The lid of a mid-price French press has a black plastic core that does all the work; it needs a copper-coloured skin that stays on for good, through steam and washing-up. Measured from the glass rim, the core is domed to a 169.5 mm radius with its crown at 15.9 mm, turns down over a 6.5 mm shoulder, is widest at 3.4 mm with 100.6 mm diameter (but for one flat there, 0.7 mm deep and 17 mm long), and below that rounds inward on a 2.5 mm radius. A neck of 12 mm diameter rises from its middle to 19.4 mm, where the plunger's knob lands, so the skin sees only handling. Plan for 200,000 a year.

Since the core carries the loads, the skin can be thin: 304 sheet, 0.46 mm, blanked, drawn, pierced, polished and copper coated. Its inside is the core's outside, so the short flat leaves the only hollow that could be dented. Outside it is 101.5 mm across, with its crown 16.4 mm above the rim.

Screws or glue would add parts and catch dirt. The edge is drawn straight at first, so the cap comes off its punch and slips over the core. Then it is curled 55° inward under the core's widest line, on an outside radius of 3 mm. That locks it on without a further part, and leaves a round edge for the fingers.

The centre hole is 11.92 mm, 0.08 mm tight on the neck, which closes the joint where steam and drips would creep in. The neck stands 3 mm above the crown, so the knob never touches the coating.

The part in FreeCAD (millimetres):

```python
"""Lid cap."""

from math import asin, cos, degrees, radians, sin, sqrt

import FreeCAD as App
import Part
from FreeCAD import Vector

CAP_D, CAP_H, CAP_T, DOME_R, SHOULDER_R, CURL_R, CURL = 101.5, 16.4, 0.46, 170, 7, 3, 55
WAIST_Z = CAP_H - DOME_R + sqrt((DOME_R - SHOULDER_R) ** 2 - (CAP_D / 2 - SHOULDER_R) ** 2)
NECK_D = 12
NECK_TIGHT = 0.08  # in the cap's hole


def polar(centre, radius, angle):
    """Point on a circle, the angle in degrees from +x."""
    return centre + Vector(radius * cos(radians(angle)), 0, radius * sin(radians(angle)))


def cap_section(curled=True):
    """Section of the cap: dome, shoulder, and the edge that is curled tight under the core's rim."""
    r = CAP_D / 2 - CAP_T
    lean = degrees(asin((CAP_D / 2 - SHOULDER_R) / (DOME_R - SHOULDER_R)))
    dome = Vector(0, 0, CAP_H - DOME_R)
    shoulder = Vector(CAP_D / 2 - SHOULDER_R, 0, WAIST_Z)
    curl = Vector(CAP_D / 2 - CURL_R, 0, WAIST_Z)

    top_out = Vector(0, 0, CAP_H)
    top_in = Vector(0, 0, CAP_H - CAP_T)
    dome_end_out = polar(dome, DOME_R, 90 - lean)
    dome_end_in = polar(shoulder, SHOULDER_R - CAP_T, 90 - lean)
    waist_out = Vector(CAP_D / 2, 0, WAIST_Z)
    waist_in = Vector(r, 0, WAIST_Z)

    # outside, from the axis to the waist
    section = [
        Part.Arc(top_out, polar(dome, DOME_R, 90 - lean / 2), dome_end_out),
        Part.Arc(dome_end_out, polar(shoulder, SHOULDER_R, (90 - lean) / 2), waist_out),
    ]

    # edge, down the outside and up the inside
    if curled:
        edge_out = polar(curl, CURL_R, -CURL)
        edge_in = polar(curl, CURL_R - CAP_T, -CURL)
        section += [
            Part.Arc(waist_out, polar(curl, CURL_R, -CURL / 2), edge_out),
            Part.LineSegment(edge_out, edge_in),
            Part.Arc(edge_in, polar(curl, CURL_R - CAP_T, -CURL / 2), waist_in),
        ]
    else:
        edge_z = WAIST_Z - radians(CURL) * (CURL_R - CAP_T / 2)
        edge_out = Vector(CAP_D / 2, 0, edge_z)
        edge_in = Vector(r, 0, edge_z)
        section += [
            Part.LineSegment(waist_out, edge_out),
            Part.LineSegment(edge_out, edge_in),
            Part.LineSegment(edge_in, waist_in),
        ]

    # inside, back to the axis
    section += [
        Part.Arc(waist_in, polar(shoulder, SHOULDER_R - CAP_T, (90 - lean) / 2), dome_end_in),
        Part.Arc(dome_end_in, polar(dome, DOME_R - CAP_T, 90 - lean / 2), top_in),
        Part.LineSegment(top_in, top_out),
    ]
    return Part.Face(Part.Wire([curve.toShape() for curve in section]))


curled = True

hole = Part.makeCylinder((NECK_D - NECK_TIGHT) / 2, 2 * CAP_H)
cap = cap_section(curled).revolve(Vector(0, 0, 0), Vector(0, 0, 1), 360).cut(hole)

result = cap
Part.show(result)
```
